Please design the driven arm of a hip fork on a small laboratory walker. The lift servo's horn turns against it, and it passes that torque to the fork's crossbar.

Put the origin on the lift axis, z = 0 on the face toward the servo, x pointing away from the body. The horn lies against z = 0. It has two 2 mm dowels at x = ±7, standing 3 mm proud, four M3 threads on the same 14 mm circle at 45°, and a centre screw with a head 5.7 mm across and 1.65 high. The crossbar is 24 mm wide and occupies x = −28 to −22. Its end stands at z = 1.2, its two 24 mm edges chamfered 0.4 mm, with M3 threads at x = −25, y = ±8.

Torque reaches 1 N m at stall, either way. Students should be able to check at a glance that the horn still sits flat. We need six a year.

A flat plate joins the horn to the bar, and clear polycarbonate lets students see the horn behind it. It is milled from 3 mm sheet, 43 × 24 mm.

Because the bar ends 1.2 mm beyond the inner face, a groove 6.05 mm wide and 1.2 deep takes it. The groove's flanks then carry the torque instead of the two screws. The worst section is under the groove: 1.8 mm thick, 24 wide, less two 3.2 mm holes. Stall torque bends it to 1,000 × 12 / 1,326 = 9 MPa, low for polycarbonate. The groove's inner corners have a 0.3 mm radius, which the bar's 0.4 mm chamfers clear.

At the horn, two reamed 2.02 mm holes fit the dowels, 71 N each at stall, with a 0.3 mm lead-in on the horn side. Four 3.2 mm holes are for clamping screws, and a 6 mm hole clears the centre screw's head. Thread lockers that attack polycarbonate must stay away from it.

CAD program (build123d, mm):

```python
"""Hip horn arm."""

import math
from build123d import *

COXA = 28  # lift axis to the crossbar's face toward the body
HORN_PCD = 14  # four M3
HORN_HOLES = [(HORN_PCD / 2 * math.cos(math.radians(a)), HORN_PCD / 2 * math.sin(math.radians(a))) for a in range(45, 360, 90)]
HORN_DOWELS = [(a * HORN_PCD / 2, 0) for a in (-1, 1)]  # they carry the torque, 71 N each at stall
M3_CLOSE = 3.2
DOWEL_D = 2
DOWEL_FREE = DOWEL_D + 0.02
FORK_W = 24
YOKE_T = 6
ARM_T, ARM_NOSE, ARM_HEEL, ARM_R = 3, 12, 3, 2
GROOVE_W, GROOVE_H, GROOVE_R = YOKE_T + 0.05, 1.2, 0.3  # across each arm; its flanks key the arm to the yoke
ARM_SCREWS = 16  # apart
HORN_BORE = 6  # clears the centre screw's head
SEAT_LEAD_IN = 0.3


def mouths(part, diameter, z):
    """The rims of the holes of that diameter in a level face."""
    return part.edges().filter_by(GeomType.CIRCLE).filter_by(lambda e: abs(2 * e.radius - diameter) < 0.01 and abs(e.arc_center.Z - z) < 0.01)


def arm_outline(reach):
    with BuildSketch(mode=Mode.PRIVATE) as outline:
        with Locations((ARM_NOSE, 0)):
            RectangleRounded(ARM_NOSE + reach + ARM_HEEL, FORK_W, ARM_R, align=(Align.MAX, Align.CENTER))
    return outline.sketch


def arm_screws(reach):
    return [(YOKE_T / 2 - reach, b * ARM_SCREWS / 2) for b in (-1, 1)]


def fork_arm(reach):
    """A clear arm, with the joint's axis at the origin, the yoke toward -x and its inner face at z = 0."""
    outline = arm_outline(reach)
    with BuildPart(mode=Mode.PRIVATE) as arm:
        extrude(outline, ARM_T)
        with BuildSketch(Plane.XZ):
            with Locations((YOKE_T / 2 - reach, 0)):
                RectangleRounded(GROOVE_W, 2 * GROOVE_H, GROOVE_R)
        extrude(amount=FORK_W, both=True, mode=Mode.SUBTRACT)
        with Locations(*arm_screws(reach)):
            Hole(M3_CLOSE / 2)
    return arm.part


reach = COXA

plain = fork_arm(reach)
with BuildPart() as arm:
    add(plain)
    Hole(HORN_BORE / 2)
    with Locations(*HORN_HOLES):
        Hole(M3_CLOSE / 2)
    with Locations(*HORN_DOWELS):
        Hole(DOWEL_FREE / 2)
    chamfer(mouths(arm, DOWEL_FREE, 0), SEAT_LEAD_IN)

result = arm.part
```
